A sealed electronics box sits in a foam hull that lets no heat out. Its floor must pass some 150 W from the battery, and the controllers' heat besides, to the sea water below.

- Datum: centre of the dry upper face, x across, y forward.
- Well around it: oval, 222 x 147 mm.
- Box above and guard pan below clamp it with twelve M3 screws at (105.6 cos t, 68.1 sin t), t every 30°. An O-ring in the box runs on an oval of 201 x 126 mm.
- M3 fixing points on the dry side: battery posts (±43.2, 0.2) and (±43.2, 21.8); controllers (±80, -16.5) and (±80, 24.5); switch (±21.5, -40); fuse posts (±35, -37) and (±45, -37).
- No leak path at any fixing inside the O-ring.
- Water pressure 0.15 bar; the battery pulls with 430 N when thrown.
- Salt water, 2,000 a year.

Heat decides the material: a plastic floor would hold it in, while 3 mm of aluminium 5052 hardly resists it and stands salt water once anodised.

At 0.15 bar, taken as a strip across the 126 mm between the seals, the plate sees about 20 MPa away from the stud holes, well inside what the sheet bears.

Leaks are the other risk. The twelve screw holes go right through, but they lie outside the O-ring. The fourteen fixing points inside it are blind: holes 4.4 mm across and 2 mm deep, milled from the dry face, take clinched M3 studs. One millimetre of metal stays under each, so the wet face is unbroken. The four battery studs share the 430 N, about 107 N each.

The outline is a plain oval, 221.4 x 146.4 mm, cut by laser with the screw holes. It fits the well with 0.3 mm all round. The stud holes are plugged during anodising.

The part in CadQuery (millimetres):

```python
"""Heat plate. Floor of the box, wetted from below through the guard pan's slots.

z = 0 is the wet face; the brief's datum, on the dry face, lies at z = 3.
"""

from math import cos, radians, sin
import cadquery as cq

SIDES = (-1, 1)  # left, right
COVER_A, COVER_B = 126, 88.5
PLATE_T, PLATE_INSET = 3, 15.3  # heat plate
RIM_SCREWS = 12
FLOOR_SCREW_INSET = 20.4
M3_CLEAR = 3.4
CELL_PITCH = 21.6
PACK_Y = 11
ESC_X = 80
ESC_Y = 4
ESC_STUDS = 41
SWITCH_Y = -40
SWITCH_STUDS = 43
POLE_X = 10
FUSE_Y = -48
FUSE_PITCH = 30
HOLDER_X = POLE_X + FUSE_PITCH
HOLDER_BOLTS = ((-5, 11), (5, 11))
STUD_HOLE = 4.4
STUD_DEPTH = 2


def on_oval(inset):
    """Screw places on an ellipse with half axes COVER_A and COVER_B, each less the inset."""
    turns = [radians(360 * k / RIM_SCREWS) for k in range(RIM_SCREWS)]
    return [((COVER_A - inset) * cos(t), (COVER_B - inset) * sin(t)) for t in turns]


def grid(width, length):
    return [(x * width / 2, y * length / 2) for x in SIDES for y in SIDES]


FLOOR_SCREWS = on_oval(FLOOR_SCREW_INSET)
PACK_HOLES = grid(4 * CELL_PITCH, CELL_PITCH)
POSTS = [(x, PACK_Y + y) for x, y in PACK_HOLES]
CONTROLLERS = [(side * ESC_X, ESC_Y) for side in SIDES]
HOLDERS = [(side * HOLDER_X, FUSE_Y) for side in SIDES]
UNIT_BOLTS = [*[(x, y + side * ESC_STUDS / 2) for x, y in CONTROLLERS for side in SIDES], *[(side * SWITCH_STUDS / 2, SWITCH_Y) for side in SIDES],
              *[(x + dx, y + dy) for x, y in HOLDERS for dx, dy in HOLDER_BOLTS]]
STUDS = POSTS + UNIT_BOLTS


plate = (
    cq.Workplane("XY")
    .ellipse(COVER_A - PLATE_INSET, COVER_B - PLATE_INSET)
    .extrude(PLATE_T)
    .faces(">Z")
    .workplane(origin=(0, 0, PLATE_T))
    .pushPoints(FLOOR_SCREWS)
    .hole(M3_CLEAR)
    .pushPoints(STUDS)  # concealed-head studs M3
    .hole(STUD_HOLE, STUD_DEPTH)
)

result = plate
```
